This housing's deck lies under a 150 °C block of ten stirred tubes, and must keep a spill off the mains parts in the tray below. With x, y from the block's centre and z from the bench, it meets the tray's 225 × 204 mm rim at z 52 (centre y 55; screws at ±70, −37.5 and ±106, 151), a bearing plate at z 60 (176 × 50 mm island up to z 69.5; screws at ±102, ±14; 6 mm seal squeezed to 4), motor pillars at −62, 38 and 75, 38, earth screws at ±102, 35, a 6.5 mm tube for the heater leads at 107, 0, and the cover's ends, 237.6 mm apart inside, screwed at y ±25, z 57. In front, a 224 × 81 mm control film slopes 19° up from y 158.5, z 70.5, its circuit board 13.1 mm beneath; lifting loads the housing with about 40 N, and 300 a year leave under 5,000 euro for tooling.

One shell has to make the deck, the sloping console and the seats for everything round it, at 300 a year and without the price of a die. So it is sand cast in aluminium A356 with 4 mm walls and 1.5° of draft, milled where parts seat, and powder coated. The housing carries the earth from the cover to the tray, so the deck's top round both earth screws, and the pad under the one at 102, 35, are masked and stay bare metal.

The deck's top lies at z 68, 1.5 mm below the bearing plate's island, so a thin spill stays off the plate's top. Pads milled at z 60, 4 mm below the deck's underside, set the height of the squeezed seal. The threads in the eight pads run right through the deck, so their screws and studs take a sealing compound. A rebate 4 mm deep, 0.5 mm clear all round, laps the outer wall over the tray's rim, so drips run past the joint. End seats 236.8 mm apart leave the cover 0.4 mm at each end.

The six board bosses run straight up, so they draw from the core box; their faces and threads are cut square to the 19° panel.

CAD program (FreeCAD, mm):

```python
"""Top case."""

import FreeCAD as App
import Part
from FreeCAD import Vector
from math import copysign, cos, radians, sin, tan

SIDES = (-1, 1)
SHEET_T = 1.2
BASE_W = 225
BASE_REAR = -47
BASE_R = 1.5
BASE_BEND = BASE_R + SHEET_T
Z_RIM = 52
LEDGE_FRONT = 157
REAR_SCREWS, NOSE_SCREWS = [(s * 70, -37.5) for s in SIDES], [(s * 106, 151) for s in SIDES]
WALL, DRAFT, INNER_R = 4, 1.5, 3
BOSS_D, BOSS_R = 10, 2
TOP_W, TOP_REAR, TOP_FRONT, TOP_R = 236, -52, 162, 4
TOP_MID = (TOP_REAR + TOP_FRONT) / 2
REBATE, SHOULDER = (BASE_W + 1, LEDGE_FRONT - BASE_REAR + 1, BASE_BEND + 0.5), 2.5  # the base's rim lies in the rebate, on its shoulder
Z_BAND, Z_DECK = 48, 68
HUMP_Y, HUMP_ANGLE = 58, 58  # foot and slope of the console's back
PANEL_Y, PANEL_Z, PANEL_ANGLE = 158.5, 70.5, 19  # the fascia's lower edge, and its slope
PANEL = App.Placement(Vector(0, PANEL_Y, PANEL_Z),
                      App.Rotation(Vector(0, 0, 1), 180) * App.Rotation(Vector(1, 0, 0), PANEL_ANGLE))
UPSIDE_DOWN = App.Rotation(Vector(1, 0, 0), 180)
Z_PAD = 60  # faced pads under the deck
DECK_EARTH = (102, 35)
COVER_EARTH = (-102, 35)
COVER_L = 240
COVER_T = SHEET_T
Z_TOP = 140
COVER_SCREW_Y, COVER_SCREW_Z, COVER_PLAY = 25, 57, 0.4
SEAT_X, SEAT_W, SEAT_H = COVER_L / 2 - COVER_T - COVER_PLAY, 72, 15  # faced seats for the cover's ends
BLIND = {3: (7.5, 9.5), 4: (9, 11.5)}  # depths of thread and drill in blind holes
PLATE = (214, 62, 14)
ISLAND = (176, 50, 4)
DECK_WINDOW = (ISLAND[0] + 2 * 1.5, ISLAND[1] + 2 * 1.5, ISLAND[2] + 1.5)
PLATE_SCREWS = [(s * 102, t * 14) for s in SIDES for t in SIDES]
GUIDE_D = 6.5
HEATER_GUIDE = (PLATE[0] / 2, 0)
BRACKET_Y = 38
STANDOFFS = [(x, BRACKET_Y) for x in (-62, 75)]
DECK_PADS = PLATE_SCREWS + STANDOFFS + [DECK_EARTH, COVER_EARTH]
ROW = 12.5
KEYS, KNOBS = [(x, ROW) for x in (-92, -21, 56.5)], [(x, ROW) for x in (-56.5, 21, 92)]
KEY_HOLE = 16
KEY_H = 13
KEY_PLAY = 0.1
LAMPS, LAMP_HOLE = [(KEYS[1][0], 26), (KEYS[2][0], 26), (KNOBS[2][0], 56)], 3.2
DISPLAY_AT = (KNOBS[0][0], 58.5)
FILTER = (56, 27, 4)
FILTER_T = 2
DISPLAY_CUT = (52, 22, 3)
POT_HOLE = 7.3
POT_H = 10
POT_WEB = 1.6
NUT_RECESS = 15
POT_SEAT = 16
BOARD_DROP = KEY_H + KEY_PLAY  # from the panel's face to the control board
CONTROL_SCREWS = [(x, y) for x in (-92, 0, 74) for y in (29, 64)]


def rounded(w, d, r, centre):
    """The outline of a rounded rectangle, level at its centre."""
    arcs = [Part.makeCircle(r, centre + Vector(s * (w / 2 - r), t * (d / 2 - r), 0), Vector(0, 0, 1), a, a + 90)
            for s, t, a in ((1, 1, 0), (-1, 1, 90), (-1, -1, 180), (1, -1, 270))]
    lines = [Part.makeLine(p.Vertexes[-1].Point, q.Vertexes[0].Point) for p, q in zip(arcs, arcs[1:] + arcs[:1])]
    return Part.Wire([edge for pair in zip(arcs, lines) for edge in pair])


def block(w, d, r, centre, height):
    """A rounded block, upright on its outline."""
    return Part.Face(rounded(w, d, r, centre)).extrude(Vector(0, 0, height))


def drafted(w, d, r, centre, height, taper):
    """A rounded block that narrows upwards by the taper's angle."""
    grow = -height * tan(radians(taper))
    top = rounded(w + 2 * grow, d + 2 * grow, r + grow, centre + Vector(0, 0, height))
    return Part.makeLoft([rounded(w, d, r, centre), top], True, True)


def tongue(x, y, r, z):
    """The outline of a lug with a round end, that runs back into the rear wall."""
    end = y - 2 * BOSS_D
    sides = Part.makePolygon([Vector(x - r, y, z), Vector(x - r, end, z), Vector(x + r, end, z), Vector(x + r, y, z)])
    return Part.Wire([Part.makeCircle(r, Vector(x, y, z), Vector(0, 0, 1), 0, 180)] + sides.Edges)


def tapped_hole(m):
    """The room of a drilled hole that runs down from z = 0, with its thread and the drill's point."""
    d = {3: 2.5, 4: 3.3}[m]
    thread_depth, depth = BLIND[m]
    profile = [(0, 0), (m / 2, 0), (m / 2, -thread_depth), (d / 2, -thread_depth), (d / 2, -depth),
               (0, -depth - d / 2 / tan(radians(70))), (0, 0)]
    face = Part.Face(Part.makePolygon([Vector(x, 0, z) for x, z in profile]))
    return face.revolve(Vector(0, 0, 0), Vector(0, 0, 1), 360)


def boss(height, d=BOSS_D):
    """A drafted cast boss on z = 0, blended into its wall."""
    lean = radians(2 * DRAFT)
    foot = d / 2 + height * tan(lean)
    reach = BOSS_R * tan(radians(45) - lean / 2)  # from the foot to the ends of its blend
    centre = Vector(foot + reach, 0, BOSS_R)
    start = Vector(foot + reach, 0, 0)
    middle = centre + (Vector(foot, 0, 0) - centre).normalize() * BOSS_R
    end = Vector(foot - reach * sin(lean), 0, reach * cos(lean))
    blend = Part.Arc(start, middle, end).toShape()
    rest = Part.makePolygon([end, Vector(d / 2, 0, height), Vector(0, 0, height), Vector(0, 0, -1),
                             Vector(foot + reach, 0, -1), start])
    return Part.Face(Part.Wire([blend] + rest.Edges)).revolve(Vector(0, 0, 0), Vector(0, 0, 1), 360)


def console(inset, radius):
    """The top case's outside, or with an inset its room."""
    w, d, h = TOP_W / 2 - inset, (TOP_FRONT - TOP_REAR) / 2 - inset, Z_TOP - Z_BAND
    lean = h * tan(radians(DRAFT))
    hull = Part.makeWedge(-w, 0, -d, -d + lean, -w + lean, w, h, d, d - lean, w - lean)
    hull.Placement = App.Placement(Vector(0, TOP_MID, Z_BAND), App.Rotation(Vector(1, 0, 0), 90))

    back, slope = tan(radians(HUMP_ANGLE)), tan(radians(PANEL_ANGLE))
    half = radians(HUMP_ANGLE / 2)
    deck, panel_z = Z_DECK - inset, PANEL_Z - inset / cos(radians(PANEL_ANGLE))
    foot = HUMP_Y + inset * tan(half)
    ridge = (panel_z - deck + slope * PANEL_Y + back * foot) / (back + slope)
    rear, front = TOP_REAR - 10, TOP_FRONT + 10
    r = INNER_R + inset
    reach = r * tan(half)
    x = -TOP_W
    start = Vector(x, foot - reach, deck)
    middle = Vector(x, foot - reach + r * sin(half), deck + r - r * cos(half))
    end = Vector(x, foot + reach * cos(2 * half), deck + reach * sin(2 * half))
    valley = Part.Arc(start, middle, end).toShape()
    rest = Part.makePolygon([end, Vector(x, ridge, deck + back * (ridge - foot)),
                             Vector(x, front, panel_z - slope * (front - PANEL_Y)),
                             Vector(x, front, 0), Vector(x, rear, 0), Vector(x, rear, deck), start])
    side = Part.Face(Part.Wire([valley] + rest.Edges)).extrude(Vector(2 * TOP_W, 0, 0))

    body = hull.common(side)
    # all edges above the band, but not the two along the valley
    edges = [e for e in body.Edges if e.CenterOfMass.z > Z_BAND + 1
             and not (e.BoundBox.YLength < 0.01 and abs(e.CenterOfMass.y - HUMP_Y) < 10)]
    return body.makeFillet(radius, edges)


def cut_blended(room, tools, above=0):
    """The room less the tools, with fillets where their faces meet its own."""
    rest = room.cut(tools)
    old = Part.makeCompound([e for shape in [room] + tools for e in shape.Edges if not e.Degenerated])
    seams = []
    for e in rest.Edges:
        if e.Degenerated or e.CenterOfMass.z < above:
            continue
        middle = Part.Vertex(e.valueAt((e.FirstParameter + e.LastParameter) / 2))
        if middle.distToShape(old)[0] > 0.001:
            seams.append(e)
    return rest.makeFillet(BOSS_R, seams)


def top_shell():
    # seats for the cover's ends
    seats = Part.makeBox(2 * SEAT_X, SEAT_W, SEAT_H, Vector(-SEAT_X, -SEAT_W / 2, Z_BAND))
    return console(0, TOP_R).fuse(seats).removeSplitter()


def top_room():
    """What the core leaves hollow."""
    under = Z_DECK - WALL
    room = console(WALL, INNER_R)

    # lugs that land on the base
    lug_h = 30
    grow = lug_h * tan(radians(DRAFT))
    lugs = [Part.makeLoft([tongue(x, y, BOSS_D / 2, Z_RIM), tongue(x, y, BOSS_D / 2 + grow, Z_RIM + lug_h)], True, True)
            for x, y in REAR_SCREWS]
    lugs += [drafted(2 * BOSS_D, 2 * BOSS_D, BOSS_D / 2,
                     Vector(x + copysign(BOSS_D / 2, x), y + BOSS_D / 2, Z_RIM), lug_h, -DRAFT)
             for x, y in NOSE_SCREWS]
    room = cut_blended(room, lugs, Z_RIM + 1)

    pad = boss(under - Z_PAD)
    room = room.cut([pad.transformed(App.Placement(Vector(x, y, under), UPSIDE_DOWN).toMatrix()) for x, y in DECK_PADS])

    # more wall for the cover's screws; the cones' seams face outwards
    cones = []
    for s in SIDES:
        for t in SIDES:
            cone = Part.makeCone(BOSS_D / 2, BOSS_D / 2 + 1, 15)
            cone.Placement = App.Placement(Vector(s * (TOP_W / 2 - WALL + 2), t * COVER_SCREW_Y, Z_RIM + 1),
                                           App.Rotation(Vector(0, 0, 1), 90 - 90 * s))
            cones.append(cone)
    room = cut_blended(room, cones)

    # bosses drawn along the pull, faced square to the panel
    over_board = Part.makeBox(TOP_W, 100, 30, Vector(-TOP_W / 2, 0, -BOARD_DROP)).transformed(PANEL.toMatrix())
    bosses = []
    for x, y in CONTROL_SCREWS:
        base = PANEL.multVec(Vector(x, y, 3 - BOARD_DROP)) - Vector(0, 0, 12)
        bosses.append(Part.makeCone(BOSS_D / 2 - 1, BOSS_D / 2 + 0.5, 24, base).common(over_board))
    room = cut_blended(room, bosses)

    room = room.fuse(drafted(*DECK_WINDOW, Vector(0, 0, under), WALL, 2 * DRAFT))

    # round the rim, for the rebate's shoulder
    opening = (REBATE[0] - 2 * SHOULDER, REBATE[1] - 2 * SHOULDER, INNER_R)
    straight = Z_RIM - Z_BAND + 1
    bead = Part.makeBox(TOP_W, TOP_FRONT - TOP_REAR, straight + WALL, Vector(-TOP_W / 2, TOP_REAR, Z_BAND))
    bead = bead.cut(block(*opening, Vector(0, TOP_MID, Z_BAND), straight))
    bead = bead.cut(drafted(*opening, Vector(0, TOP_MID, Z_BAND + straight), WALL, -45))
    return room.cut(bead)


top = top_shell().cut(top_room())
top = top.cut(block(*REBATE, Vector(0, TOP_MID, Z_BAND), Z_RIM - Z_BAND))

holes = [tapped_hole(4).transformed(App.Placement(Vector(x, y, Z_RIM), UPSIDE_DOWN).toMatrix())
         for x, y in REAR_SCREWS + NOSE_SCREWS]
holes += [Part.makeCylinder(2, Z_DECK - Z_PAD, Vector(x, y, Z_PAD)) for x, y in DECK_PADS]
holes.append(Part.makeCylinder(GUIDE_D / 2, Z_DECK - Z_PAD, Vector(*HEATER_GUIDE, Z_PAD)))
holes += [Part.makeCylinder(2, 20, Vector(s * SEAT_X - 10, t * COVER_SCREW_Y, COVER_SCREW_Z), Vector(1, 0, 0))
          for s in SIDES for t in SIDES]
top = top.cut(holes)

web_top = POT_H + POT_WEB - BOARD_DROP
for points, d, start, depth in ((KEYS, KEY_HOLE, 0, WALL + 0.5), (LAMPS, LAMP_HOLE, 0, WALL), (KNOBS, POT_HOLE, 0, WALL),
                                (KNOBS, NUT_RECESS, 0, -web_top), (KNOBS, POT_SEAT, POT_H - BOARD_DROP, POT_H)):
    top = top.cut([Part.makeCylinder(d / 2, depth, Vector(x, y, start - depth)).transformed(PANEL.toMatrix())
                   for x, y in points])
for size, depth in ((DISPLAY_CUT, WALL), (FILTER, FILTER_T)):
    top = top.cut(block(*size, Vector(*DISPLAY_AT, 0), -depth).transformed(PANEL.toMatrix()))
top = top.cut([tapped_hole(3).transformed((PANEL * App.Placement(Vector(x, y, -BOARD_DROP), UPSIDE_DOWN)).toMatrix())
               for x, y in CONTROL_SCREWS])

result = top.removeSplitter()
Part.show(result)
```
